- Clamps an armoured cab door's window pane from inside.
- Datum in the door's plane: y from the door wall's front corner, z from the ground.
- Clear opening, corners at (165, 2,050), (520, 2,050), (520, 2,800), (325, 2,800) and (140, 2,500).
- Pane: 58 mm thick with its edging, 38 kg, overlapping the opening by 22 mm all round.
- Eleven M10 × 80 bolts come from outside through 12 mm of steel and past the pane. They follow a line 42 mm outside the opening: one at each corner, three more on the rear side, and one more on the bottom and on each of the two front sides.
- Keep clear of the wiper drive at y 605 and the front jamb at y 63.
- Travel shocks of 3 g, 1.1 kN on the pane; mine blast pushes it inward.
- 10 a year.

The retainer must press evenly on the pane's edge and give the bolts a thread. I make it a closed frame, laser-cut from 10 mm S355. It sits behind the glass, so it needs stiffness more than armour hardness, and structural plate taps easily.

The bolts use 12 + 58 = 70 mm of their length before they reach it. The last 10 mm fills the frame's thickness, so nothing sticks out into the cab. That is one diameter of thread, enough here: 1.1 kN over eleven bolts is 0.1 kN each in travel. The blast load is still to be tested.

The bolts stand 20 mm outside the pane, where nothing backs the frame. At full torque they would bend it over the edge of the glass and no longer press evenly. So they are tightened to 5 N m only, about 2.5 kN each, and set with thread locker.

Tapping the frame saves eleven loose nuts inside the cab. The bolts are undone from outside, and the frame then comes away inward; the pane follows once its sealant is cut.

The frame is 60 mm wide. It covers the 22 mm of pane overlap and leaves 18 mm outside the bolt line. The opening matches the door's, with 15 mm corners, so it hides no view.

CAD program (build123d, mm):

```python
"""Door pane retainer."""

import math
from build123d import *

def polar(r, angle, at=(0, 0)):
    return at[0] + r * math.cos(math.radians(angle)), at[1] + r * math.sin(math.radians(angle))


def heading(a, b):
    return math.degrees(math.atan2(b[1] - a[1], b[0] - a[0]))


DOOR_WINDOW = [(165, 2050), (520, 2050), (520, 2800), (325, 2800), (140, 2500)]
WINDOW_FRAME_W = 60
WINDOW_BOLT_OFF = 42
RETAINER_T = 10


def side(x=0):
    """Sketch in (y, z); extrudes toward +x."""
    return Plane.YZ.offset(x)


def closed(plane, corners):
    """The face inside a row of corners, each one point or the three points of an arc."""
    edges = []
    for corner, following in zip(corners, corners[1:] + corners[:1]):
        if len(corner) == 3:
            edges.append(Edge.make_three_point_arc(*corner))
        if math.dist(corner[-1], following[0]) > 1e-6:
            edges.append(Edge.make_line(corner[-1], following[0]))
    face = Face(Wire(edges))
    return plane.location * (face if face.normal_at().Z > 0 else -face)


def turn_at(a, b, c):
    return (heading(b, c) - heading(a, b) + 180) % 360 - 180


def outline(plane, points):
    """A polygon; a third number rounds that corner."""
    corners = []
    for a, b, c in zip(points[-1:] + points[:-1], points, points[1:] + points[:1]):
        r, turn, way = b[2] if len(b) > 2 else 0, turn_at(a, b, c), heading(a, b)
        inward = math.copysign(90, turn)
        centre = polar(r, way + inward, polar(-r * math.tan(math.radians(abs(turn) / 2)), way, b))
        corners.append([polar(r, way - inward + turn * k / 2, centre) for k in range(3)] if r else [b[:2]])
    return closed(plane, corners)


def beside(path, by, r=0):
    """The line `by` to the left of an open path whose corners have the radius r."""
    line = [polar(by, heading(*path[:2]) + 90, path[0])]
    for a, b, c in zip(path, path[1:], path[2:]):
        turn = turn_at(a, b, c)
        line.append((*polar(by / math.cos(math.radians(turn / 2)), heading(a, b) + 90 + turn / 2, b), r and r - by * math.copysign(1, turn)))
    return line + [polar(by, heading(*path[-2:]) + 90, path[-1])]


def grown(points, by, r=0):
    """An anticlockwise polygon, larger all round."""
    return [(p[0], p[1], r) for p in beside(points[-1:] + points + points[:1], -by)[1:-1]]


def disc(plane, d, bore=0, at=(0, 0)):
    return plane.location * Pos(*at) * Face(Wire.make_circle(d / 2), [Wire.make_circle(bore / 2)] if bore else [])


def boss(plane, points, d, height, mode=Mode.ADD):
    extrude([disc(plane, d, at=p[:2]) for p in points], height, dir=plane.z_dir, mode=mode)


def holes(plane, points, d, depth=None):
    """Through holes, or holes `depth` deep against the plane's normal."""
    boss(plane if depth else plane.offset(9000), points, d, -(depth or 18000), Mode.SUBTRACT)


def cut_out(plane, points, reach=9000):
    extrude(outline(plane, points), reach, both=True, mode=Mode.SUBTRACT)


def window_bolts(opening):
    corners, points = grown(opening, WINDOW_BOLT_OFF), []
    for a, b in zip(corners, corners[1:] + corners[:1]):
        count = max(1, round(math.dist(a, b) / 230))
        points += [polar(math.dist(a, b) * k / count, heading(a, b), a) for k in range(count)]
    return points


opening = DOOR_WINDOW

with BuildPart() as piece:
    extrude(outline(side(), grown(opening, WINDOW_FRAME_W, 25)), RETAINER_T / 2, both=True)
    cut_out(side(), grown(opening, 0, 15))
    holes(side(), window_bolts(opening), 10)

result = piece.part
```
